A switch rail runs along the front of a slide's body, and this block holds its right end. Datum: the axis of an M3 thread in the body's front face, 6 mm deep; x outward to the right, z up.

- The rail's back face lies 8 mm in front of the body. Its M3 screw is at x 9, z -5.5, and passes through a 1.5 mm ear.
- The rail covers z -9 to -2, and must come off without loosening this block.
- Both joints use M3 × 8 cap screws, heads 5.5 mm across and 3 mm high, 2.5 mm key.
- A moving bar passes below, its top at z -10.
- The body's top is at z 6.5; stay below it.
- Load: the tug of a switch lead.
- 1,200 a year.

The load is trivial, so what counts is fitting two screws into a small space. The block is 6061-T6, milled from flat bar and anodised: 18 × 8 × 13.5 mm, with the 8 mm filling the gap between body and rail.

Its lower face is level with the rail's underside, 1 mm above the moving bar. Its top ends 2 mm below the body's.

The body screw sits in a counterbore 6.5 mm across and 5 mm deep. The head then lies 2 mm below the surface, where the rail can cross its lower edge. The 3 mm left under the head puts 5 mm of screw into the body. The key still reaches the socket above the rail.

The rail's thread goes right through the block, lower and further out, so the screw has 6.5 mm of grip and the rail comes off on its own.

The model, in OpenSCAD:

```openscad
// Right rail block. The origin is the middle of the lower edge that lies on the body.

$fn = 96;

AXIS_Z = 17.5;
BREAK = 0.3;  // chamfer on the mouth of the tapped hole
SCREW_D = 3;
SCREW_CLEAR = 3.4;
BAR_H = 7;
BAR_DROP = 7.5;  // the moving bar's middle lies this far below AXIS_Z
RAIL_L = 130;
RAIL_H = 7;
RAIL_GAP = 1;  // above the moving bar; set with a feeler gauge before the screws are tightened
RAIL_SCREW_X = 61;
BLOCK_L = 18;
BLOCK_T = 8;
BLOCK_H = 13.5;
BLOCK_SCREW_X = 52;
BLOCK_SCREW_Z = 23.5;
BLOCK_SINK_D = 6.5;
BLOCK_SINK_DEPTH = 5;
BAR_Z = AXIS_Z - BAR_DROP;
RAIL_Z = BAR_Z + BAR_H / 2 + RAIL_GAP;
BLOCK_X = RAIL_L / 2 - BLOCK_L / 2;
eps = 0.01;

// Places a hole in the front face; the hole's mouth is at z = 0 and it runs down.
module front_mouth(x, z) {
    translate([x, -BLOCK_T, z]) rotate([90, 0, 0]) children();
}

module through_hole(d, depth) {
    translate([0, 0, -depth - eps]) cylinder(d = d, h = depth + 2 * eps);
}

module tapped_hole(d, depth, edge = BREAK) {
    through_hole(d, depth);
    translate([0, 0, -edge])
        cylinder(r1 = d / 2, r2 = d / 2 + edge + eps, h = edge + eps);
}

module counterbore_hole(d, sink_d, sink_depth, depth) {
    through_hole(d, depth);
    translate([0, 0, -sink_depth]) cylinder(d = sink_d, h = sink_depth + eps);
}

difference() {
    translate([-BLOCK_L / 2, -BLOCK_T, 0]) cube([BLOCK_L, BLOCK_T, BLOCK_H]);
    front_mouth(BLOCK_SCREW_X - BLOCK_X, BLOCK_SCREW_Z - RAIL_Z)
        counterbore_hole(SCREW_CLEAR, BLOCK_SINK_D, BLOCK_SINK_DEPTH, BLOCK_T);
    front_mouth(RAIL_SCREW_X - BLOCK_X, RAIL_H / 2)
        tapped_hole(SCREW_D, BLOCK_T);
}
```
